- Closes the opening through which a robot hand's motor is wired.
- Datum: the hand's machined face, a flat disc 164 mm across with a 132 mm opening in its centre.
- Four M5 threads, 10 mm deep, lie on a 146 mm circle at 45° to the hand's axes.
- Nothing stands proud of the face: inside the hand the motor's flank lies 40 mm below it, and the motor's cables over 70 mm below it.
- The hand swings close to people and hoses, so nothing may catch on the cover.
- It carries no load but a knock, in rain and dust.
- It comes off with one hex key.
- Yearly need: 20.

Nothing stands proud of the face, so a flat disc 5 mm thick would close the opening too, 13 mm lower and with less turning. The shallow dome drawn here also fits, but the cables do not call for it. It is round, and at twenty a year turning from a sawn 6061-T6 blank is simpler than a mould or a press tool. The inside is turned first, then the outside, and it is painted.

The rim is 160 mm across and 5 mm thick. It bears on a ring 14 mm wide round the opening. Four 5.5 mm holes on 146 mm put the low button heads on that rim, clear of the dome's foot by 2 mm.

From the rim the outside slopes from 132 mm down to a 60 mm flat, 18 mm high, so a hose slides off it. Inside, a 56 mm flat lies 15 mm above the face, room that the cables do not need. The top is 3 mm thick. The joint is metal to metal, without a gasket, so its sealing is to be spray-tested.

The part in CadQuery (millimetres):

```python
"""Hand cover."""

import cadquery as cq

CLEAR = {3: 3.4, 4: 4.5, 5: 5.5, 6: 6.6, 8: 9, 10: 11, 12: 13.5, 16: 17.5, 20: 22}

HAND_R, HAND_OPENING = 92, 132
d = 2 * HAND_R - 24
opening = HAND_OPENING
height = 18
m = 5
edge = 0.5

# half section as (radius, z), with its square outside corners chamfered
profile = [
    (d / 2 - edge, 0),
    (d / 2, edge),
    (d / 2, 5 - edge),
    (d / 2 - edge, 5),
    (opening / 2, 5),
    (opening / 2 - 2 * height, height),
    (0, height),
    (0, height - 3),
    (opening / 2 - 2 * height - 2, height - 3),
    (opening / 2 - 4, 2),
    (opening / 2 - 4, edge),
    (opening / 2 - 4 + edge, 0),
]

cover = cq.Workplane("XZ").polyline(profile).close().revolve(360, (0, 0, 0), (0, 1, 0))

holes = (
    cq.Workplane("XY")
    .polarArray((HAND_OPENING + 14) / 2, 45, 360, 4)
    .circle(CLEAR[m] / 2)
    .extrude(5)
)

result = cover.cut(holes)
```
